This fastener keeps a micrometer's ratchet knob on its stem and backs up the ratchet's spring. It fixes into an M3 x 0.5 thread, 5.7 mm deep, in the floor of a 4 mm recess in the stem's toothed end. That floor lies 0.5 mm below the tips of the teeth, and all distances run from it. A toothed ring of 4 mm bore turns around it, with its rear face at 3.3 mm, and lifts 0.4 mm at each click. The spring stands on that face: 5.8 mm outside, 0.5 mm wire, 7.4 mm free, 1.43 N/mm. It must press with 5 N at the top of the lift. The knob around it all has a 6.5 mm bore that ends at 9.15 mm, and nothing should stick out of it. The knob turns and clicks while this part stays still.

The spring fixes the main length. For 5 N it must be 7.4 - 5 / 1.43 = 3.9 mm long at the top of the lift, so 4.3 mm when seated. Added to 3.3 mm, that puts the underside of the head at 7.6 mm.

A shoulder screw holds that length without adjustment: the post seats hard on the stem, and the knob stays free. The post is 3.85 mm across, a running fit in the ring's 4 mm bore, and passes inside the spring's 4.8 mm. The head is 6.35 mm, wide enough to back the spring and still clear of the knob's bore. It ends flush with the knob at 9.15 mm.

The thread is 4.9 mm long with a relief under the post, so it can seat fully. The screw is turned from 11SMnPb30 and satin chromed, with a 1 mm slot, 0.8 mm deep.

The model, in FreeCAD:

```python
"""Ratchet screw."""

import FreeCAD as App
import Part
from FreeCAD import Vector

LOOSE = 0.15
EDGE = 0.3
M3 = 3
RELIEF_W, UNDERCUT = 1.5, 0.8  # reliefs before shoulders
SLOT_W = 1
SLOT_DEPTH = 0.8
FLANGE_L = 3.5
SEAM = 0.15
KNOB_L = 13
STEM_NOSE = 4.5
KNOB_BORE = 6.5
BUSH_BORE = 4
BUSH_L = 3.2
TOOTH_H = 0.4
POST_SINK = 0.5
POST_THREAD = 4.9
SPRING_L = 4.3
STEM_END = FLANGE_L + STEM_NOSE
POST_HEAD_D = KNOB_BORE - LOOSE
ROOT_X, POST_X = STEM_END - TOOTH_H, STEM_END - POST_SINK
POST_L, POST_END = ROOT_X + BUSH_L + SPRING_L - POST_X, FLANGE_L + SEAM + KNOB_L - POST_X

post_r = (BUSH_BORE - LOOSE) / 2
head_r = POST_HEAD_D / 2
relief_r = (M3 - UNDERCUT) / 2
thread_r = M3 / 2

profile = Part.makePolygon([
    Vector(-POST_THREAD, 0, 0),
    Vector(-POST_THREAD, thread_r - EDGE, 0),
    Vector(-POST_THREAD + EDGE, thread_r, 0),
    Vector(-RELIEF_W, thread_r, 0),
    Vector(-RELIEF_W, relief_r, 0),
    Vector(0, relief_r, 0),
    Vector(0, post_r, 0),
    Vector(POST_L, post_r, 0),
    Vector(POST_L, head_r, 0),
    Vector(POST_END - EDGE, head_r, 0),
    Vector(POST_END, head_r - EDGE, 0),
    Vector(POST_END, 0, 0),
    Vector(-POST_THREAD, 0, 0),
])
screw = Part.Face(profile).revolve(Vector(0, 0, 0), Vector(1, 0, 0), 360)

slot = Part.makeBox(
    2 * SLOT_DEPTH, KNOB_BORE, SLOT_W,
    Vector(POST_END - SLOT_DEPTH, -KNOB_BORE / 2, -SLOT_W / 2),
)

result = screw.cut(slot)
Part.show(result)
```
